- One of two side posts that carry three trays and the head of a serving robot, leaning back 6 degrees. Lengths are along the post, from the floor.
- Lower end at 52 mm, on a cast foot with a 5 mm roof, screwed from below.
- Upper end at 1,112 mm. A 50 x 8 mm crossbar enters 70 mm deep, its near face 8 mm behind the post's inner face.
- Tray rails fit at seven heights, 101 mm apart vertically, the lowest 337 mm above the floor. Each has two M5 holes 38 mm apart; 64 N a rail.
- A plate is tied on in the same way at 199 mm height, where cables up to 6 mm thick also enter and run to the top.
- Bending at the foot: 26 N m fore and aft.
- In guests' sight and wiped daily.
- 6,000 a year, left and right alike.

Everything this post needs along its length can be drawn into one section, so it is extruded in 6063-T6, sawn to 1,060 mm and powder coated. The section is 100 x 32 mm with 2 mm walls and bevelled inner edges. Its outer wall alone offers about 3,000 mm³, so 26 N m cause less than 9 MPa.

A 2 mm wall holds an M5 thread badly. Two ribs behind the inner face, 38 mm apart, give 8 mm of thread wherever a rail or the plate is fixed, and the crossbar's legs lie against them. Four screw ports in the section are drilled and tapped M6 at the lower end, 18 mm deep.

Each pair of threads is square to the post, and the section is symmetrical fore and aft, so the same piece turned round serves the other side. A 17 mm hole takes a grommet for the cables, which climb behind the ribs. The crossbar's four screws are countersunk.

The part in build123d (millimetres):

```python
"""Upright."""

from math import cos, radians
from build123d import *

SIDES = (-1, 1)  # the two ways from the post's middle, fore and aft
CLEARANCE = {3: 3.4, 4: 4.5, 5: 5.5, 6: 6.6, 8: 9}  # ISO 273, medium
LEAN = 6
UPRIGHT_T = 32
UPRIGHT_W = 100
UPRIGHT_FACE = 60
CREASE = 25
UPRIGHT_FROM, UPRIGHT_TO, UPRIGHT_WALL = 52, 1112, 2
RIB_Y, RIB_W, RIB_DEPTH = 19, 9, 8  # ribs behind the inner face, tapped M5
PORT_X, PORT_YS, PORT_THREAD = 25, (-35, -18, 18, 35), 18  # M6 screw ports
TIE_Z, GROMMET_HOLE = 199, 17  # where the upper plate ties the uprights
BAR_SCREWS = (20, 55)
BAR_SINK = 11.2
TRAY_Z = 615
TRAY_STEP = 101
TRAY_PLACES = 7
RAIL_SCREW_Z = 25
TRAY_LEVELS = {k: TRAY_Z + k * TRAY_STEP for k in range(-(TRAY_PLACES // 2), TRAY_PLACES // 2 + 1)}


def frame_section(inset=0, crease_r=0):
    """The outline of the upright's section: x outward from the inner face, y fore and aft."""
    edge, face = UPRIGHT_W / 2, UPRIGHT_FACE / 2
    with BuildSketch() as section:
        with BuildLine():
            shoulder = [(UPRIGHT_T - 3, s * (edge - 2.5)) for s in SIDES]
            Polyline(shoulder[0], (CREASE, -edge), (0, -face), (0, face), (CREASE, edge), shoulder[1])
            ThreePointArc(shoulder[1], (UPRIGHT_T, 0), shoulder[0])
        make_face()
        if inset:
            offset(amount=-inset, kind=Kind.INTERSECTION)
        fillet(section.vertices().group_by(Axis.X)[-1], 5 - inset)
        fillet(section.vertices().group_by(Axis.X)[0], 9 - inset)
        if crease_r:
            widest = section.vertices().sort_by(Axis.Y)
            fillet([widest[0], widest[-1]], crease_r)
    return section.sketch


def upright_section():
    with BuildSketch() as room:
        add(frame_section(UPRIGHT_WALL, 1))
        with Locations([(0, s * RIB_Y) for s in SIDES]):
            RectangleRounded(2 * RIB_DEPTH, RIB_W, 1, mode=Mode.SUBTRACT)
        with Locations([(PORT_X + 5, y) for y in PORT_YS]):
            SlotCenterToCenter(10, 9.6, mode=Mode.SUBTRACT)
        with Locations([(PORT_X, y) for y in PORT_YS]):
            Circle(2.5)
            Rectangle(6, 2.4, align=(Align.MAX, Align.CENTER))
    with BuildSketch() as section:
        add(frame_section(crease_r=1.5))
        add(room.sketch, mode=Mode.SUBTRACT)
    return section.sketch


def along_upright(z):
    """How far along the upright its middle line is at height z."""
    return z / cos(radians(LEAN))


def bar_screws():
    """Where the crossbar's screws pass the inner wall: y, z."""
    return [(s * RIB_Y, UPRIGHT_TO - down) for s in SIDES for down in BAR_SCREWS]


def rib_threads(*heights):
    """A pair of threads in the inner wall at each height: y, z. The pair is square to the upright, so that one piece serves both sides."""
    return [(s * RIB_Y, along_upright(z)) for z in heights for s in SIDES]


def upright_threads():
    return rib_threads(TIE_Z, *(z + RAIL_SCREW_Z for z in TRAY_LEVELS.values()))


def on_inner_face(points, proud=0):
    return [Pos(-proud, y, z) * Rot(0, -90, 0) for y, z in points]


bore = CLEARANCE[5] / 2
with BuildPart() as upright:
    extrude(Pos(0, 0, UPRIGHT_FROM) * upright_section(), amount=UPRIGHT_TO - UPRIGHT_FROM, dir=(0, 0, 1))
    with Locations(on_inner_face([(0, along_upright(TIE_Z))])):
        Hole(GROMMET_HOLE / 2, RIB_DEPTH)
    with Locations(on_inner_face(upright_threads())):
        Hole(2.5, RIB_DEPTH + 1)
    with Locations(on_inner_face(bar_screws())):
        CounterSinkHole(bore, BAR_SINK / 2, RIB_DEPTH + 1, 90)  # ISO 10642 M5
    with Locations([(PORT_X, y, UPRIGHT_FROM) for y in PORT_YS]):
        Hole(3, PORT_THREAD)

result = upright.part
```
